- Outer skin of a pump's control panel: users press seven switches through it and read a display and five lamps.
- Datum: middle of the clear film it is glued to, 120 x 70 mm with 5 mm corners. That film seals the display and lamps.
- Openings in the clear film, where the skin is free to move: 14.5 x 20.5 at (15.5, 12.5); 17 mm round at (48, 12.5) and (-12.5, -19); 44 x 16 at (20, -19).
- Switch buttons at (13.5, 8), (13.5, 17), (46, 12.5), (-14.5, -19), (6, -19), (20, -19) and (34, -19). They stand 0.25 mm above the clear film, travel 0.25 mm and click at 1.6 N.
- Display: 50.3 x 19 at (-18.5, 12.5). Lamps: 3 mm, at (36.5, 6.5), (36.5, 12.5), (36.5, 18.5), (-24.5, -16) and (-24.5, -22).
- The maker forms stock film from 0.254 mm upward.
- 2,000 a year; wiped with 70% ethanol.

A finger must work a 1.6 N switch through this skin, so the skin should add little stiffness. I take PET film of 0.254 mm, the thinnest the maker forms, and press the keys up over a plate. The windows and outer corners are then routed.

The keys rise 0.35 mm with 45 degree sides. The buttons reach 0.25 mm, so 0.1 mm stays free and the film does not rest on a switch. A full press is 0.1 + 0.25 = 0.35 mm.

Two buttons stand only 9 mm apart, too close for separate 12 mm keys, so they share one raised key of 10.5 x 16.5 mm. The other keys are 13 mm round or 12 mm square.

The square keys have 2 mm of unglued film around their group. The others meet their opening's edge toward a window and have 4 mm free on the far side. The film is coloured, so the display and lamps need windows.

CAD program (build123d, mm):

```python
"""Keypad."""

from build123d import *

PAD = (120, 70)
PAD_R = 5
FILM = 0.254
EMBOSS = 0.35
UPPER_ROW, LOWER_ROW = 12.5, -19
DIGITS_AT, DIGITS = (-18.5, UPPER_ROW), (50.3, 19, 8)
ARROWS_AT = (13.5, UPPER_ROW)
ARROWS = (10.5, 16.5)
ROUND_KEY = 13
SQUARE_KEY = 12
KEY_PITCH = 14
KEY_R = 1.5
ROUND_KEYS = [(46, UPPER_ROW), (-14.5, LOWER_ROW)]
SQUARE_KEYS = [(6 + KEY_PITCH * k, LOWER_ROW) for k in range(3)]
LAMP_D = 3
LAMP_PITCH = 6
LAMPS = [(36.5, UPPER_ROW + k * LAMP_PITCH) for k in (1, 0, -1)] + [(-24.5, LOWER_ROW + k * LAMP_PITCH) for k in (0.5, -0.5)]
CUT = Mode.SUBTRACT


def windows(more=0):
    with BuildSketch() as holes:
        with Locations(DIGITS_AT):
            RectangleRounded(DIGITS[0] + 2 * more, DIGITS[1] + 2 * more, 1 - more)
        with Locations(*LAMPS):
            Circle(LAMP_D / 2 + more)
    return holes.sketch


def key_shapes():
    with BuildSketch() as keys:
        with Locations(ARROWS_AT):
            RectangleRounded(*ARROWS, KEY_R)
        with Locations(*ROUND_KEYS):
            Circle(ROUND_KEY / 2)
        with Locations(*SQUARE_KEYS):
            RectangleRounded(SQUARE_KEY, SQUARE_KEY, KEY_R)
    return keys.sketch


with BuildPart() as film:
    with BuildSketch():
        RectangleRounded(*PAD, PAD_R)
        add(windows(), mode=CUT)
    extrude(amount=FILM)
    extrude(Pos(0, 0, FILM) * key_shapes(), EMBOSS, taper=45)
    extrude(key_shapes(), EMBOSS, taper=45, mode=CUT)

result = film.part
```
